Please design the stand for the polymer bottle in our analyzer's wet compartment. The user lifts the bottle out by hand to change it, and wants to see it right down to its foot.

Datum: the bulkhead's front face, the bottle's axis and the height of the bottle's underside. The bottle is 25 mm in diameter, straight up to 29 mm; its cap begins at 33 mm. Its axis must be 50 mm from the bulkhead, under the pump's suction tube. Full, it weighs about 20 g. The bulkhead is 6.35 mm thick, with 4.5 mm holes for two M4 × 16 screws from behind, 10 mm to each side of the axis and 10 mm up.

Keep within 25 mm of the axis on the left, where a cover stands, and 41 mm on the right, where a jar hangs. A drip tray slides out below, its rim 12 mm down. Pulled forward, it is lifted straight up, with its rear rim 72 mm from the bulkhead. Cleaning is with water only. Yearly quantity: 400.

The bottle must stay in view, so the stand is clear acrylic, milled from one block and polished. Acrylic crazes in solvents, but here it meets only polymer and water. At 400 a year a mould is not worth its cost.

The block is 40 mm wide, 30 mm high and reaches 67 mm from the bulkhead. That leaves 5 mm to the cover on the left and 5 mm to the tray's rim when it is lifted out. The underside is 8 mm above the tray when the tray is in place.

The pocket is 25.6 mm wide, 0.3 mm clear of the bottle all round, so it lifts out with one hand. It is 26 mm deep: it holds most of the straight body, and its edge stays 7 mm below the cap. A 4 mm floor closes it and catches drips. The thinnest wall, at the front, is 4.2 mm.

Behind the pocket 37 mm of solid acrylic remains. The M4 threads run 11 mm into it, deeper than the screws reach, and stay well away from the pocket.

The part in FreeCAD (millimetres):

```python
"""Bottle holder.

x runs to the right, y to the back and z up. The origin is not the brief's datum: the bulkhead's front face
lies at y = 90, the bottle's axis at x = -140, y = 40, and the bottle's underside at z = 280.
"""

import FreeCAD as App
import Part
from FreeCAD import Vector

PITCH = 0.7  # of the tapped holes
WALL, WALL_BACK = 90, 96.35  # the bulkhead's faces
ARRAY_Y = 40
BOTTLE_X = -140
BOTTLE_Z = 280
BACK, FRONT = Vector(0, 1, 0), Vector(0, -1, 0)


def drill(places, d, depth):
    return [Part.makeCylinder(d / 2, depth, place, FRONT) for place in places]


def tap(places, m, depth):
    return drill(places, m, depth) + drill(places, m - PITCH, depth + 3 * PITCH)


seats = [Vector(x, WALL_BACK, BOTTLE_Z + 10) for x in (BOTTLE_X - 10, BOTTLE_X + 10)]

holder = Part.makeBox(40, WALL - 23, 30, Vector(BOTTLE_X - 20, 23, BOTTLE_Z - 4))
holder = holder.makeFillet(3, [e for e in holder.Edges if e.BoundBox.ZLength > 29])
bore = Part.makeCylinder(25.6 / 2, 30, Vector(BOTTLE_X, ARRAY_Y, BOTTLE_Z))
for tool in [bore] + tap(seats, 4, 17.5):
    holder = holder.cut(tool)

result = holder
Part.show(result)
```
